A valve's stem nut turns between two thrust bearings in the head of a cast steel yoke. This part closes the head from above and holds the upper bearing down.

Take the head's top face as datum. The recess for the part is 132 mm across and 18.7 deep. Below it lies the bearing housing, 95 mm across. The bearing's top is 0.3 mm under the recess's floor, and this gap is the end play we want. The balls run on an 82.5 mm circle. The nut's journal, 69.8 mm across, passes up through the part and needs guiding. The handwheel turns 2 mm above the datum.

Shutting the valve hard pushes the bearing up with 77 kN. We cannot cut a large thread in the yoke, but small tapped holes are possible. The bearings must come out for service. 300 a year.

A large ring thread is ruled out, so eight M8 screws on a 112 mm circle hold the part. Each carries 77 / 8 = 9.6 kN, or 263 MPa on its 36.6 mm² of thread.

The wheel passes 2 mm above, so the screw heads are sunk 9 mm and end 1 mm below the top face. The ring itself is 18.7 mm thick. It fills the recess flush and leaves the 0.3 mm of play over the bearing.

The balls push about 15 mm inside the screw circle, which tries to roll the ring. Counting only the solid metal beside a counterbore, the stress is roughly 185 MPa. Steel C45 carries that. The ring is turned from bar, drilled and blackened.

The outside is 131.8 mm, an easy fit in the recess. The 70 mm bore guides the journal with 0.1 mm all round.

The part in CadQuery (millimetres):

```python
"""Retainer."""

import math

import cadquery as cq

HOLES = 16
HEAD_TOP = 506
NIPPLE_Z = 459
BEARING_BORE = 70
BEARING_H = 18
NUT_COLLAR_H = 20
END_PLAY = 0.3
RETAINER_D = 132
RETAINER_SCREWS = 8
RETAINER_CIRCLE = 112
CAP_SINK = 9
HEAD_FLOOR = NIPPLE_Z - NUT_COLLAR_H / 2 - BEARING_H
RETAINER_H = HEAD_TOP - (HEAD_FLOOR + 2 * BEARING_H + NUT_COLLAR_H + END_PLAY)


def ring_of(circle, count=HOLES):
    """Places on a bolt circle, off the centre lines."""
    angles = [math.radians((2 * i + 1) * 180 / count) for i in range(count)]
    return [(circle / 2 * math.cos(a), circle / 2 * math.sin(a)) for a in angles]


retainer = (
    cq.Workplane("XY")
    .circle(RETAINER_D / 2 - 0.1)
    .circle(BEARING_BORE / 2)
    .extrude(-RETAINER_H)
    .edges("%CIRCLE")
    .chamfer(0.5)
    .faces(">Z")
    .workplane(origin=(0, 0, 0))
    .pushPoints(ring_of(RETAINER_CIRCLE, RETAINER_SCREWS))
    .cboreHole(9, 14, CAP_SINK)
)

result = retainer
```
